Design the window for an infrared obstacle sensor on a small drone. A domed emitter sits close behind the housing's wall, on the window's axis, and shines straight out. The window must pass its light, keep dust out and look black from outside.

The housing gives a stepped round hole. Measured inward from the outer face, it is 4.7 mm in diameter for 0.5 mm, then 3.7 mm for the remaining 0.9 mm of wall. Nothing may reach past the inner face, where the emitter begins. Outside, up to 0.5 mm may stand proud.

There is no load but a finger's touch. Air is 0 to 40 °C. Each drone has four such windows, so we need 400,000 a year.

The window has to be black to the eye and clear to infrared. Polycarbonate comes in such a grade, and a polished injection mould gives the optical faces without later work.

The shape follows the stepped hole. A 4.6 mm head, 0.5 mm thick at its rim, fills the counterbore, and a 3.6 mm shank centres it. Each has 0.1 mm on the diameter for cement. The shank is 0.8 mm long and ends about 0.1 mm short of the inner face, so it can't touch the emitter.

The outer face is domed by 0.2 mm. Its radius is (2.3² + 0.2²) / (2 x 0.2) = 13.3 mm, which gives a focal length of about 23 mm. With the emitter close behind, that hardly changes the beam, so the emitter's own dome still shapes it. The inner face is flat.

The part in CadQuery (millimetres):

```python
"""Infrared window. z = 0 is the step in the housing's hole, 0.5 mm in from the outer face; +z points out."""

import cadquery as cq
import math

LENS_D = 4.6
LENS_HEAD = 0.5
LENS_RISE = 0.2
LENS_SHANK_D, LENS_SHANK_L = 3.6, 0.8

crown, rim = (0, LENS_HEAD + LENS_RISE), (LENS_D / 2, LENS_HEAD)
crown_r = ((LENS_D / 2) ** 2 + LENS_RISE**2) / (2 * LENS_RISE)
crown_mid = (LENS_D / 4, crown[1] - crown_r + math.sqrt(crown_r**2 - (LENS_D / 4) ** 2))

result = (
    cq.Workplane("XZ")
    .moveTo(*crown)
    .lineTo(0, -LENS_SHANK_L)
    .lineTo(LENS_SHANK_D / 2, -LENS_SHANK_L)
    .lineTo(LENS_SHANK_D / 2, 0)
    .lineTo(LENS_D / 2, 0)
    .lineTo(*rim)
    .threePointArc(crown_mid, crown)
    .close()
    .revolve(360, (0, 0, 0), (0, 1, 0))
)
```
